- Terminal that leads current out of a flat heater, through an insulator, to a ring lug in cooler wool. 15,000 a year: 30 an oven.
- Heights are from the face that carries the heater's nickel tab. The tab is 0.3 mm thick with a 4.2 mm hole, and lies in a slot, so that it can keep the pole from turning.
- Below that face, 0.8 mm is free down to a mica sheet.
- Above it come a mica sheet with a 4.2 mm hole, then a ceramic insulator of 4.5 mm bore that ends at 47.7 mm.
- On the insulator go a washer (0.8 mm), a spring washer (0.5 mm), an M4 nut (3.2 mm), the lug (1 mm) and a second M4 nut (3.2 mm).
- Current 2.7 A. The tab end reaches 350 °C, in air. Little heat should travel to the lug.

The pole is a long, thin screw with a very flat head. At 15,000 a year, heading from wire and rolling the thread wastes almost no metal.

The head is 6.4 mm across and 0.8 mm high, which fills the room above the mica. It takes 25.7 mm³, or 2.6 mm of the 3.55 mm wire. That is less than one wire diameter, so a single blow forms it. Its shoulder gives the tab a face to be brazed to.

The shank stays at 3.55 mm, the size from which an M4 thread is rolled. The thread covers the last 14 mm of 60, so it starts 1.7 mm inside the insulator and the first nut can draw down fully. Washers, nuts and lug take 8.7 mm, and 3.6 mm stands out beyond them.

Stainless 304 withstands the heat and conducts it badly: 16 W/mK × 9.9 mm² / 52.2 mm, the way from the tab to the lug, gives 0.30 W for each 100 K.

The model, in OpenSCAD:

```openscad
// Heater pole. M4 terminal; the shoulder of its head lies on z = 0.

$fn = 96;

FORMER_T = 1;
RIBBON_T = 0.1;
POLE_L = 60;
POLE_SHANK = 3.55;
POLE_HEAD = 6.4;
POLE_THREAD = 14;
TAG_T = 0.3;
POLE_HEAD_H = FORMER_T + RIBBON_T - TAG_T;

head = POLE_HEAD / 2;
shank = POLE_SHANK / 2;
low = -POLE_HEAD_H;
head_fillet = 0.3;
shank_fillet = 0.2;

// Points of an arc about (x, y), from angle a to angle b.
function arc(x, y, radius, a, b, steps = $fn / 4) =
    [for (i = [0:steps])
        let (t = a + (b - a) * i / steps)
        [x + radius * cos(t), y + radius * sin(t)]];

// The profile is (r, z).
rotate_extrude()
    polygon(concat(
        [[0, low]],
        arc(head - head_fillet, low + head_fillet, head_fillet, -90, 0),
        [[head, 0]],
        arc(shank + shank_fillet, shank_fillet, shank_fillet, 270, 180),
        [
            [shank, POLE_L - POLE_THREAD],
            [2, POLE_L - POLE_THREAD],
            [2, POLE_L],
            [0, POLE_L]
        ]
    ));
```
